A driverless truck carries its scanner and screen on a hollow post. This part closes the top of the welded body frame and holds the post's foot.

Datum: the middle of the post, x toward the rear.
- Bulkhead face at x = 77. Its side flanges have inner faces at y = ±421 and an inside bend radius of 8 mm.
- Two front uprights, inner faces also at y = ±421, from x = -213 to -164.
- Post foot: M8 screws at (±50, ±142), entered from above. The space below is crowded with wiring.
- Cables rise into the post through a space of at least 45 x 150 mm about the datum.
- Load: 30 kg of post and equipment, plus 300 N of leaning 620 mm above this part.

Indoor use, 200 a year.

Leaning gives 300 N x 620 mm = 186 Nm, which pulls each of two screws with 186 / 0.1 / 2 = 0.93 kN. I use 8 mm S235 plate, laser-cut and welded in. It gives the M8 holes one diameter of thread, so no nuts are needed among the wiring. Across the cable slot 682 mm of plate remains, and the stress there is about 26 MPa.

The sides butt against the flanges and uprights at y = ±421. The rear corners are cut off by 12 mm to clear the bulkhead's 8 mm bends.

Only the corners have to reach the uprights. The front edge therefore stands back at x = -108 in the middle and runs out to x = -213 as a horn on each side, which saves about 4.5 kg against a straight front. The cable slot is 50 x 160 mm with 20 mm corners, so it has no sharp corner for a lead to lie in.

CAD program (FreeCAD, mm):

```python
"""Roof. The origin lies 412 mm behind the middle of the post and 1270 mm below the plate's underside; x runs toward the rear, and the far side is +y."""

import FreeCAD as App
import Part
from FreeCAD import Vector

SIDES = (-1, 1)
WALL = 5
FRAME_HALF, BODY_REAR = 426, -330
BULKHEAD_X = BODY_REAR - WALL
ROOF_Z, ROOF_T = 1270, 8
STILE_X = (-625, -576)
POST_X = (-452, -372)
POST_HALF = 120
POST_MID = sum(POST_X) / 2


def grid(across, along):
    return [(i * across / 2, j * along / 2) for i in SIDES for j in SIDES]


def whole(half):
    """A plan outline from its far half."""
    return [(x, -y) for x, y in half[::-1]] + list(half)


POST_SCREWS = [(POST_MID + x, y) for x, y in grid(100, 2 * POST_HALF + 44)]


def outline(points, z):
    """A polygonal face at height z."""
    corners = [Vector(x, y, z) for x, y in points]
    return Part.Face(Part.makePolygon(corners + corners[:1]))


def bore(diameter, z0, z1, places):
    return [Part.makeCylinder(diameter / 2, z1 - z0, Vector(x, y, z0)) for x, y in places]


def frame_plan():
    """The far rear corner of the roof, inside the bulkhead's flange."""
    inside = FRAME_HALF - WALL
    return [(BULKHEAD_X - 12, inside), (BULKHEAD_X, inside - 12)]


def post_way():
    way = Part.makeBox(50, 160, ROOF_T + 2, Vector(POST_MID - 25, -80, ROOF_Z - 1))
    upright = [e for e in way.Edges if e.BoundBox.ZLength > ROOF_T]
    return way.makeFillet(20, upright)


inside = FRAME_HALF - WALL
plan = whole([(-520, inside - 130), (STILE_X[0], inside - 25), (STILE_X[0], inside)] + frame_plan())
roof = outline(plan, ROOF_Z).extrude(Vector(0, 0, ROOF_T))
roof = roof.cut(post_way())
for hole in bore(8, ROOF_Z - 1, ROOF_Z + ROOF_T + 1, POST_SCREWS):
    roof = roof.cut(hole)

result = roof
Part.show(result)
```
